We need the middle gear of a three-gear train, 2,000 a year. It sits in the actuator that tilts a solar panel and carries the drive from the motor to the lead screw.

The motor's pinion has 18 teeth and the screw's gear 34, both steel, module 1, 20 degrees, with faces 10 mm wide. Their axes are 43 mm apart. Your gear turns on a fixed 6 mm steel pin on the line between them, 17.5 mm from the motor's axis and 25.5 mm from the screw's. Two housing faces, 10.4 mm apart, keep it in place along the pin.

At its current limit the motor gives 3.1 N m, so each mesh carries 3.1 / 0.009 = 344 N. The gear runs at about 76 rpm, in both directions, for short spells through the day. The case is greased once, for life.

The centres settle the teeth: 2 x 17.5 - 18 = 17, at module 1.

Both meshes push the idler the same way, so its pin carries 2 x 344 = 690 N. Over a bore of 6 x 10 mm that is 11.5 MPa. Phosphor bronze can run on a greased steel pin at that pressure and slow speed, so the gear needs no separate bush. It also pairs well with the two steel gears.

It is turned from bar, bored and hobbed. The teeth are straight and nothing stands beside them, so the hob runs clear at both ends.

- **Bore:** 6.05 mm, which leaves 0.05 mm for grease.
- **Width:** 10 mm, the full face of its neighbours, with 0.2 mm free at each side.
- **Teeth:** 0.08 mm thinner than nominal, for backlash.
- **Body:** 4.2 mm of bronze remains between bore and tooth roots, so I left it a plain disc.

The model, in CadQuery:

```python
"""Tilt idler."""

from math import acos, cos, degrees, pi, radians, sin, tan
import cadquery as cq

BACKLASH = 0.08  # of the module, on all gears
GEAR_FACE = 10
TILT_MODULE = 1
TILT_TEETH = (34, 17, 18)
IDLER_PIN_D = 6


def turned(point, angle):
    a = radians(angle)
    return (point[0] * cos(a) - point[1] * sin(a), point[0] * sin(a) + point[1] * cos(a))


def teeth(module, count):
    """Involute teeth at 20 degrees, one of them on +X."""
    pitch = module * count / 2
    pressure = radians(20)
    base, tip, root = pitch * cos(pressure), pitch + module, pitch - 1.25 * module

    def half(r):
        a = acos(min(base / r, 1))
        return degrees(pi / 2 / count - BACKLASH * module / 2 / pitch + tan(pressure) - pressure - tan(a) + a)

    low = max(base, root)
    radii = [low + (tip - low) * f for f in (0, 0.15, 0.4, 0.7, 1)]
    step = 360 / count
    outline = cq.Workplane("XY").moveTo(*turned((root, 0), -half(root)))
    for k in range(count):
        middle = k * step
        rising = [turned((r, 0), middle - half(r)) for r in radii]
        falling = [turned((r, 0), middle + half(r)) for r in reversed(radii)]
        if base > root:
            outline = outline.lineTo(*rising[0])
        outline = (
            outline.spline(rising[1:], includeCurrent=True)
            .threePointArc(turned((tip, 0), middle), falling[0])
            .spline(falling[1:], includeCurrent=True)
        )
        if base > root:
            outline = outline.lineTo(*turned((root, 0), middle + half(root)))
        outline = outline.threePointArc(
            turned((root, 0), middle + step / 2),
            turned((root, 0), middle + step - half(root)),
        )
    return outline.close()


result = (
    teeth(TILT_MODULE, TILT_TEETH[1])
    .extrude(GEAR_FACE)
    .faces(">Z")
    .workplane(origin=(0, 0, 0))
    .hole(IDLER_PIN_D + 0.05)
)
```
